Behind the face of a small table unit, lamps on a board light one digit, three marks and three touch keys. This piece keeps each light in its own window.

Datum: the centre of the face, x right, y up. A diffuser film lies in front, its rear 2.5 mm behind the face, and the board lies 4.5 mm behind the film. The shell's opening is 52.5 x 62.5 mm, centred on y = -2, with corners of 4.25 mm radius.
- Digit: 17 x 30 mm at (0, 11), seven segments 2.8 mm wide
- Marks: 3 x 4 mm at (-20, 21) and (-20, -1); 4 x 2.4 mm at (13, 18)
- Keys: 12 mm across at (-17, -16), (0, -24) and (17, -16), each with a coil spring 9 mm across standing on the board

The board is 1.6 mm thick and has 2.2 mm holes at (-14, 24) and (22, -28). Indoor use; 50,000 a year.

Light leaks wherever a wall stops short, so the wells fill the whole 4.5 mm from diffuser to board. I mould the mask in white ABS, which throws the light forward.

A plate 52 x 62 mm and 1.2 mm thick fits the shell's opening with 0.25 mm all round. Behind it stand walls round each window. The wells have the windows' outlines at the front and narrow by 1 degree toward the board, so they draw off the core. Between neighbouring segments the wall is thinnest, about 1.1 mm at the front.

The two fields inside the digit need no light and are left open behind the plate, which avoids thick lumps. The key wells are 12.6 mm across, so they clear the 12 mm rings and keep the 9 mm springs from falling over.

Two 2 mm pegs in the board's holes line the wells up with the lamps. They are 1.6 mm long and end flush with the board's rear.

The outsides of the walls narrow toward the board by 0.5 degree, and the two open fields widen as much. Straight over their 3.3 mm, both would drag in the mould. This takes 0.03 mm a side off the walls at the board, where the narrowing wells add 0.08 mm.

The model, in build123d:

```python
"""Light mask. A well for each lamp, so that none lights its neighbour; the keys' wells also hold the touch springs."""

import math
from build123d import *

DRAFT = 1  # degrees, on the wells and pegs; half of it on the outsides of the walls and in the open fields


def pose(x, y, z, heading=0, pitch=0, roll=0):
    return Pos(x, y, z) * Rot(Z=heading) * Rot(Y=pitch) * Rot(X=roll)


RIB = 1.2
LENS_T = 1
STENCIL_T = 1
DIFFUSER_T = 0.5
MASK_H = 4.5
BOARD_T = 1.6
FACE_T = LENS_T + STENCIL_T
MASK_Z = -FACE_T - DIFFUSER_T
BOARD_TOP = MASK_Z - MASK_H
DIGIT_W, DIGIT_H, DIGIT_Y, SEGMENT_W, SEGMENT_GAP = 17, 30, 11, 2.8, 0.8
MARKS = {"mode A": (-20, 21, 3, 4), "mode B": (-20, -1, 3, 4), "running": (13, 18, 4, 2.4)}  # x, y, width, height
KEYS = {"mode": (-17, -16), "power": (0, -24), "plus": (17, -16)}
MASK_SIZE, MASK_Y, MASK_R, KEY_WELL_D = (52, 62), -2, 4, 12.6
MASK_PEGS, PEG_D = [(-14, 24), (22, -28)], 2


def outline(corners):
    """A polygon from corners (x, y) or (x, y, radius)."""
    with BuildSketch() as shape:
        with BuildLine():
            Polyline(*[c[:2] for c in corners], close=True)
        make_face()
        for x, y, *radius in corners:
            if radius:
                fillet(shape.vertices().sort_by_distance((x, y, 0))[0], radius[0])
    face = shape.face()
    return face if face.normal_at().Z > 0 else -face


def rounded(w, h, r):
    return [(x * w / 2, y * h / 2, r) for x, y in ((-1, -1), (1, -1), (1, 1), (-1, 1))]


def turned(profile, plane=Plane.XY):
    """A solid of revolution about the plane's X from a profile (x, radius)."""
    with BuildPart() as part:
        revolve(plane * outline(profile), Axis(plane.origin, plane.x_dir))
    return part.part


def along(origin, direction):
    """A plane whose X runs in that direction."""
    return Plane(origin, x_dir=direction, z_dir=Plane(origin, z_dir=direction).x_dir)


def post(x, y, z, height, d, grows=-1):
    """A drafted cylinder, d across at z, that narrows (or grows) along its height, which may be negative."""
    top = d / 2 + grows * abs(height) * math.tan(math.radians(DRAFT))
    return turned([(0, 0), (0, d / 2), (abs(height), top), (abs(height), 0)], along((x, y, z), (0, 0, height)))


def mask_outline(z, more=0):
    return Pos(0, MASK_Y, z) * outline(rounded(MASK_SIZE[0] + 2 * more, MASK_SIZE[1] + 2 * more, MASK_R + more))


def segments():
    """Each segment of the digit: its middle, its turn and its length."""
    w, h = DIGIT_W - SEGMENT_W, (DIGIT_H - SEGMENT_W) / 2
    spots = {"a": (0, h), "b": (w / 2, h / 2), "c": (w / 2, -h / 2), "d": (0, -h), "e": (-w / 2, -h / 2), "f": (-w / 2, h / 2), "g": (0, 0)}
    return {name: (x, DIGIT_Y + y, 90 * bool(x), h if x else w) for name, (x, y) in spots.items()}


def digit_windows():
    with BuildSketch() as windows:
        for x, y, turn, length in segments().values():
            tip, w = length / 2 - SEGMENT_GAP, SEGMENT_W / 2
            add(pose(x, y, 0, turn) * outline([(-tip, 0), (w - tip, -w), (tip - w, -w), (tip, 0), (tip - w, w), (w - tip, w)]))
        for x, y, w, h in MARKS.values():
            with Locations((x, y)):
                RectangleRounded(w, h, 0.6)
    return windows.sketch


def mask_wells():
    with BuildPart() as wells:
        for window in digit_windows().faces():
            extrude(Pos(0, 0, MASK_Z) * window, MASK_H, dir=(0, 0, -1), taper=DRAFT)
        add([post(x, y, MASK_Z, -MASK_H, KEY_WELL_D) for x, y in KEYS.values()])
    return wells.part


with BuildPart() as mask:
    extrude(mask_outline(MASK_Z), -RIB)
    with BuildSketch(Plane.XY.offset(MASK_Z - RIB)):
        with Locations((0, DIGIT_Y)):
            RectangleRounded(DIGIT_W + 2 * RIB, DIGIT_H + 2 * RIB, 2)
    extrude(amount=RIB - MASK_H, taper=DRAFT / 2)
    with BuildSketch(Plane.XY.offset(MASK_Z - RIB)):
        for x, y, w, h in MARKS.values():
            with Locations((x, y)):
                RectangleRounded(w + 2 * RIB + 0.4, h + 2 * RIB, 1.5)
    extrude(amount=RIB - MASK_H, taper=DRAFT / 2)
    # Round walls, at half the draft
    add([post(x, y, MASK_Z - RIB, RIB - MASK_H, KEY_WELL_D + 2 * RIB, grows=-0.5) for x, y in KEYS.values()])
    add([post(x, y, MASK_Z - RIB, RIB - MASK_H, PEG_D + 1.2, grows=-0.5) for x, y in MASK_PEGS])
    # The open fields widen toward the board
    with BuildSketch(Plane.XY.offset(MASK_Z - RIB)):
        with Locations(*[(0, DIGIT_Y + side * (DIGIT_H - SEGMENT_W) / 4) for side in (-1, 1)]):
            RectangleRounded(DIGIT_W - 2 * SEGMENT_W - 2 * RIB, (DIGIT_H - 3 * SEGMENT_W) / 2 - 2 * RIB, 1)
    extrude(amount=RIB - MASK_H, taper=-DRAFT / 2, mode=Mode.SUBTRACT)
    add(mask_wells(), mode=Mode.SUBTRACT)
    add([post(x, y, BOARD_TOP, -BOARD_T, PEG_D) for x, y in MASK_PEGS])

result = mask.part
```
